Coins from 18 to 28.5 mm across and up to 3.2 mm thick must travel on edge from a slot in a robot's back to the box inside, past a light gate.

Datum: the slot's middle; s runs down the slope at 50 degrees, n square to it and upward. The top end enters a socket 10.9 mm wide and 37.2 mm high, from s = 14 to 26. A screw along s at n = -23.5 pulls the chute against the socket's face at s = 26. The lower end must finish level, 158 mm below the slot's middle, in a funnel throat 64 mm long and 11.3 mm wide.

A flat 3 mm cover, screwed on, forms the left side, so jams can be cleared. The gate's board is screwed on below, its face at n = -26, with screws at s = 99 and 125, both 1.5 mm to the right of the slot's middle; its beam crosses level at s = 112. Coins weigh up to 12 g. Make 50 a year.

A coin that turns sideways jams, so the channel is only 4.5 mm wide and 32 mm high: 1.3 mm over the thickest coin and 3.5 mm over the largest. At 50 degrees the slope's tangent is 1.2, so even a sticky coin slides.

I print it in ABS, lying on its closed 3 mm side. The channel then faces up without support, and the layers run the way the coins roll. With 2.4 mm edges and the cover, the section is 10.5 x 36.8 mm, which enters the socket with 0.2 mm a side. Five 8.4 mm bosses outside the channel take the cover's screws.

The beam hole is 2.4 mm, 8 mm above the rolling edge. That is close to the middle of the smallest coin and still well inside the largest, so every coin breaks the beam. Two lugs hold the gate's board.

A 12 mm long lug under the top end takes the fixing screw. The nose is cut level at the height asked.

The part in OpenSCAD (millimetres):

```openscad
// Chute.

$fn = 96;
eps = 0.01;

PILOT = 2.3;
BOSS_D = 8.4;
DECK_Z = 108;
HOOD_H = 30;
SLOT_Z = 297;
CHUTE_SLOPE = 50;
CHANNEL = [4.5, 32];
CHUTE_T = 3;
CHUTE_RIB = 2.4;
CHUTE_START = 14;
BEZEL_FACE = 26;
CHUTE_END_Z = DECK_Z + HOOD_H + 1;
CHUTE_EDGE = CHANNEL[1] / 2 + CHUTE_RIB;
CHUTE_SIDE = CHANNEL[0] / 2 + CHUTE_T;
COVER_SCREWS = [[48, 21], [125, 21], [180, 21], [76, -21], [165, -21]];
CHUTE_FIX = [0, -23.5];  // one screw from outside, under the slot
FIX_LUG = [12, 9];
GATE_S = 112;
BEAM_N = -8;  // the beam runs 8 above the rolling edge
BEAM_D = 2.4;
GATE_N = -26;
GATE_LUG = [8, 9];
GATE_PILOT = 8.5;
GATE_PITCH = 26;
GATE_SCREWS = [[-GATE_PITCH / 2, -CHUTE_T / 2], [GATE_PITCH / 2, -CHUTE_T / 2]];

// A block between two values on each axis.
module slab(x, y, z) {
    translate([min(x), min(y), min(z)])
        cube([abs(x[1] - x[0]), abs(y[1] - y[0]), abs(z[1] - z[0])]);
}

function either_side(size, middle = 0) = [middle - size / 2, middle + size / 2];

function end(n) = (SLOT_Z - CHUTE_END_Z + n * cos(CHUTE_SLOPE)) / sin(CHUTE_SLOPE);

// The chute seen from its side, with its screw lugs; its nose is cut level.
module chute_outline() {
    difference() {
        union() {
            offset(r = 1) offset(delta = -1)
                polygon([
                    [CHUTE_START, -CHUTE_EDGE],
                    [end(-CHUTE_EDGE), -CHUTE_EDGE],
                    [end(CHUTE_EDGE), CHUTE_EDGE],
                    [CHUTE_START, CHUTE_EDGE]
                ]);
            for (p = COVER_SCREWS)
                translate(p) circle(d = BOSS_D);
        }
        translate([GATE_S, BEAM_N]) circle(d = BEAM_D);
    }
}

module side_profile() {
    difference() {
        union() {
            chute_outline();
            for (g = GATE_SCREWS)  // lugs for the gate's board
                translate([GATE_S + g[0] - GATE_LUG[0] / 2, GATE_N])
                    square(GATE_LUG);
        }
        for (p = COVER_SCREWS)
            translate(p) circle(d = PILOT);
    }
}

module chute() {
    lug = [BEZEL_FACE, BEZEL_FACE + FIX_LUG[0]];
    foot = CHUTE_FIX[1] - FIX_LUG[1] / 2;

    difference() {
        union() {
            translate([0, CHANNEL[0] / 2, 0])
                rotate([90, 0, 0])
                    linear_extrude(height = CHANNEL[0] + CHUTE_T)
                        side_profile();
            slab(lug, [-CHUTE_SIDE, CHANNEL[0] / 2], [foot, 1 - CHUTE_EDGE]);
            slab(lug, either_side(2 * CHUTE_SIDE), [foot, -CHUTE_EDGE - 0.3]);
        }
        // the channel, open towards +y
        slab(either_side(600), [-CHANNEL[0] / 2, CHANNEL[0] / 2 + eps], either_side(CHANNEL[1]));
        translate([BEZEL_FACE - eps, CHUTE_FIX[0], CHUTE_FIX[1]])
            rotate([0, 90, 0])
                cylinder(d = PILOT, h = FIX_LUG[0] + 2 * eps);
        for (g = GATE_SCREWS)
            translate([GATE_S + g[0], g[1], GATE_N - eps])
                cylinder(d = PILOT, h = GATE_PILOT + eps);
    }
}

rotate([0, CHUTE_SLOPE, 0]) chute();
```
